At the narrow end of a mallet keyboard, this piece joins four rails and sits on the column that carries them. Datum: the keyboard's centre line and the rails' mid-height. The rails are 18 mm thick and 50 mm high, and end on its inner face 26 and 89 mm either side. Its underside lies 33 mm down on a steel channel, screwed at ±100 and ±130 mm; nuts and screw tips stand 8 mm into it at ±115 mm. Also on the inner face: rubber rests (screws at ±50 and ±66 mm, 12 up), corner angles (±112 mm, 17 up and down) and, on the player's side, a 10 mm pivot plate at 130 to 146 mm, held by 32 mm screws 1 mm down and 14 up. The pivot's screw, at 138 mm and 16 down, pokes 1 mm through. Pupils lean on its ends with 200 N. The playing surface is 56 mm up. 400 a year.

Many screws and glued joints meet here, so I choose solid maple with the grain along the length: it takes them all in plain drilled holes.

The block is 322 mm long, which carries it 15 mm past the pivot plate. It is 67 mm high, from the channel to 34 mm above datum, so it covers the rail ends and stays 22 mm below the playing surface. The thickness is 28 mm because the plate's screws need pilots 24 mm deep, and 4 mm of wood must remain outside.

Each rail gets two 6 mm dowel holes, 16 mm deep, 8 mm above and below its middle, so it cannot twist. The channel's screws take the lean; their 3.7 mm pilots run 44 mm up into the wood. Recesses of 16 mm, 10 mm deep, swallow the nuts, and a shallow hole clears the pivot screw.

The ends are rounded to 8 mm and the long edges to 2 mm for leaning arms. The block is sawn, routed, drilled in a jig and painted, with the glued faces masked.

The model, in FreeCAD:

```python
"""High block. Its origin is the middle of its top, 34 mm above the rails' mid-height."""

import FreeCAD as App
import Part
from FreeCAD import Vector
from math import atan, cos

PITCH, LOW_X, LOW_L, SHORTER, ROW_GAP = 43, 457, 290, 8, 6
NODE = 0.21
INNER, MIDDLE, OUTER = NODE, 0.5, 1 - NODE
NATURAL, ACCIDENTAL = 1, -1  # a row is named by its side of y = 0
COLUMN_X = 530
BLOCK_T, BLOCK_H, BLOCK_TOP, BLOCK_END_R, BLOCK_EDGE_R = 28, 67, 790, 8, 2
HIGH = -1  # an end is named by its side of x = 0
BLOCK_L = 322
FRAME_X = COLUMN_X - BLOCK_T / 2
RAIL_T, RAIL_H, RAIL_TOP = 18, 50, 781
RAILS = [(row, line) for row in (ACCIDENTAL, NATURAL) for line in (OUTER, INNER)]
RAIL_MID = RAIL_TOP - RAIL_H / 2
DOWEL_D, DOWEL_L, DOWEL_Z = 6, 30, (-8, 8)  # two at each end of each rail
PLATE = 3  # thickness of the steel channel
ANGLE_HOLE_AT = 14
ANGLE_HOLE_Z = (-17, 17)
PILOT = 2
M6_HOLE = 6.6
SHORT_SCREW = 16
LONG_SCREW = 32
CHANNEL_SCREW_L = 45
CHANNEL_PILOT = 3.7
CHANNEL_SCREW_Y, NUT_ROOM, RECESS = (100, 130), 16, 10
BANK_TOP = 780
COMB_T = 18
COMB_X = FRAME_X - COMB_T / 2
COMB_SCREWS = [(y, -12) for y in (-8, 8)]
PIVOT_Y = 138
PIVOT_Z = 740
PIVOT_PLATE_T = 10
PIVOT_PLATE_X = (15, 30)
HEAD_BOSS_Y = 115
BOTH = (-1, 1)


def bar_length(x):
    return LOW_L - SHORTER * (LOW_X - x) / PITCH


def line_y(row, line, x):
    """Where the line through one part of every bar's length lies at x."""
    return row * (ROW_GAP / 2 + line * bar_length(x))


def slant(row, line):
    return row * atan(line * SHORTER / PITCH)


def angle_y(row, end):
    """The corner between an outer rail's outer face and an end block."""
    return line_y(row, OUTER, end * FRAME_X) + row * RAIL_T / 2 / cos(slant(row, OUTER))


def rounded_box(length, radius, axis):
    """A box of the block's section, with its edges along axis rounded."""
    box = Part.makeBox(BLOCK_T, length, BLOCK_H, Vector(-BLOCK_T / 2, -length / 2, -BLOCK_H))
    edges = [e for e in box.Edges if abs(e.tangentAt(e.FirstParameter).dot(axis)) > 0.99]
    return box.makeFillet(radius, edges)


def holes_up(points, diameter, depth):
    """Holes from the underside."""
    return [Part.makeCylinder(diameter / 2, depth, Vector(x, y, -BLOCK_H), Vector(0, 0, 1)) for x, y in points]


def holes_in(points, diameter, depth):
    """Holes from the inner face."""
    return [Part.makeCylinder(diameter / 2, depth, Vector(BLOCK_T / 2, y, z), Vector(-1, 0, 0)) for y, z in points]


end = HIGH

# Hole centres on the inner face, as (y, z) below the top of the block
dowels = [(line_y(row, line, end * FRAME_X), RAIL_MID + z - BLOCK_TOP) for row, line in RAILS for z in DOWEL_Z]
corner_screws = [(angle_y(row, end) + row * ANGLE_HOLE_AT, RAIL_MID + z - BLOCK_TOP) for row in BOTH for z in ANGLE_HOLE_Z]
comb_screws = [(line_y(row, MIDDLE, end * COMB_X) + y, BANK_TOP + z - BLOCK_TOP) for row in BOTH for y, z in COMB_SCREWS]
plate_screws = [(PIVOT_Y, PIVOT_Z + x - BLOCK_TOP) for x in PIVOT_PLATE_X]

# Hole centres on the underside
weld_nuts = [(0, side * HEAD_BOSS_Y) for side in BOTH]
channel_screws = [(0, side * y) for side in BOTH for y in CHANNEL_SCREW_Y]

edge_profile = rounded_box(2 * BLOCK_L, BLOCK_EDGE_R, Vector(0, 1, 0))
block = rounded_box(BLOCK_L, BLOCK_END_R, Vector(0, 0, 1)).common(edge_profile)

block = block.cut(
    holes_up(weld_nuts, NUT_ROOM, RECESS)
    + holes_up(channel_screws, CHANNEL_PILOT, CHANNEL_SCREW_L - PLATE + 2)
)

block = block.cut(
    holes_in([(PIVOT_Y, PIVOT_Z - BLOCK_TOP)], M6_HOLE, RECESS)
    + holes_in(plate_screws, PILOT, LONG_SCREW - PIVOT_PLATE_T + 2)
    + holes_in(dowels, DOWEL_D, DOWEL_L / 2 + 1)
    + holes_in(corner_screws + comb_screws, PILOT, SHORT_SCREW)
)

result = block.removeSplitter()
Part.show(result)
```
